Twelve times a year, a rain sensor's mast has to be fixed to the outside of an observatory's rear wall, where an upright aluminium box member, 50 mm wide with a 3 mm wall, stands behind 0.8 mm sheet. The mast is a steel tube of 32 mm outside and 28 mm inside diameter that leaves the wall squarely at the member's centre line; its upright part stands 440 mm out and 500 mm to one side, and a 40 m/s gust pushes on it with about 35 N from any side. The sensor's cable comes down inside the tube and enters the wall on the tube's axis through a rubber bush made for an 8 mm hole.

The mast's foot must spread a twisting load over a narrow member. I use a 6 mm plate of mild steel S235, because the steel mast is welded to it. It is laser-cut, then painted together with the mast.

The plate is 50 mm wide, like the member, and 200 mm high. Four 7 mm holes for 6.3 mm tapping screws lie on the centre line, 45 and 85 mm above and below the middle, so every screw bites in the middle of the box member and clears the 32 mm tube.

Wind square to the wall twists the foot with 35 N × 0.5 m = 17.5 N m about the vertical. The plate tips on its edge, 25 mm from the screws: 17.5 / 0.025 = 700 N, or 175 N for each screw from this twist alone.

An 8 mm hole in the centre takes the cable's bush.

The model, in OpenSCAD:

```openscad
// Mast flange.

$fn = 96;

CLEAR_6_3 = 7;  // clearance hole for a 6.3 screw
TUBE = 50;
LEAD_HOLE = 8;  // where a lead passes the wall
RAIN_SCREWS = [for (y = [-45, 45, -85, 85]) [0, y]];
MAST_T = 6;
LENGTH = 200;
CORNER_R = 5;
eps = 0.01;


// Holes through the flange.
module drill(sites, d) {
    for (site = sites)
        translate([site[0], site[1], -eps])
            cylinder(d = d, h = MAST_T + 2 * eps);
}


difference() {
    linear_extrude(MAST_T)
        offset(r = CORNER_R)
            square([TUBE - 2 * CORNER_R, LENGTH - 2 * CORNER_R], center = true);
    drill([[0, 0]], LEAD_HOLE);
    drill(RAIN_SCREWS, CLEAR_6_3);
}
```
